Two pins per derailleur, 120,000 a year, join a flat drive link to the crank at one end and to a lever at the other. Measured from the front face of the crank or lever, the eye is 3.0 mm thick; the link, 1.5 mm thick, lies right behind it with a little play. All holes are 3.00 mm. A cover leaves about 2.5 mm ahead of the crank's face, but the derailleur's base leaves only 1.2 mm ahead of the lever's, in mid-swing. The motor's casing stands 7.1 mm behind the front face; a boss on it, 3.4 mm wide and 0.9 mm proud, comes within 3.5 mm of the crank pin's axis, centre to centre. The link pulls with up to 120 N when the motor stalls, and each joint swings back and forth at every shift, splashed by dirty water. The pin goes in from the front, late in assembly, next to finished gears that must not be hammered, and it must come out again for repair.

The joint is lopsided: the pull on the link acts about 2.4 mm from the middle of the eye. That bends the pin with at most 120 × 2.4 = 290 N mm, or about 110 MPa at 2.97 mm diameter. Strength is ample, so wear decides. I use 420 stainless, headed from wire, hardened and ground.

Ground to 2.97 mm, the pin turns freely in 3.00 mm holes.

A head 4.6 mm wide and 0.5 mm high stops it at the front; at the crank it has room inside the cover. At the back, a groove of 2.3 mm takes a standard E-clip, which slides on from the side without a blow and comes off again; a riveted end would do neither. The groove starts 4.8 mm from the head, which leaves 0.3 mm of play for eye and link; the 0.6 mm clip has another 0.1 mm in its 0.7 mm groove, so the pin can slide 0.4 mm forward.

The lever's end sets the height of the head: one of 1 mm would reach 1.4 mm ahead of the eye, where the base leaves 1.2 mm, and rub on it. At 0.5 mm it reaches 0.9 mm, which leaves 0.3 mm clear.

Beyond the head the pin is 6.5 mm long, so it ends 0.6 mm short of the casing's front. At the crank its tip passes beside the casing's boss with 3.5 − 1.7 − 1.485 = 0.3 mm to spare. The groove lies outside the loaded length, so it does not weaken the joint.

The part in CadQuery (millimetres):

```python
"""Link pin."""

import cadquery as cq

PLAY = 0.03
LINK_CLIP = 2.3
GROOVE_W = 0.7
END_PLAY = 0.15
ARM_X = (3.4, 6.4)
ROD_PIN_D = 3
ROD_X = ARM_X[1] + END_PLAY
SHEET = 1.5
ROD_GRIP = ROD_X + SHEET + END_PLAY - ARM_X[0]


def turned(*profile):
    """A round piece about z from its half section (radius, z)."""
    return cq.Workplane("XZ").polyline(list(profile)).close().revolve(360, (0, 0, 0), (0, 1, 0))


def groove(r, d, z):
    """For a DIN 6799 clip of size d."""
    return [(r, z), (d / 2, z), (d / 2, z + GROOVE_W), (r, z + GROOVE_W)]


r = (ROD_PIN_D - PLAY) / 2

result = (
    turned((0, -0.5), (2.3, -0.5), (2.3, 0), (r, 0), *groove(r, LINK_CLIP, ROD_GRIP), (r, ROD_GRIP + 1.5), (r - 0.2, ROD_GRIP + 1.7), (0, ROD_GRIP + 1.7))  # low head, to clear the base at the lever
    .faces("<Z")
    .edges()
    .fillet(0.3)
)
```
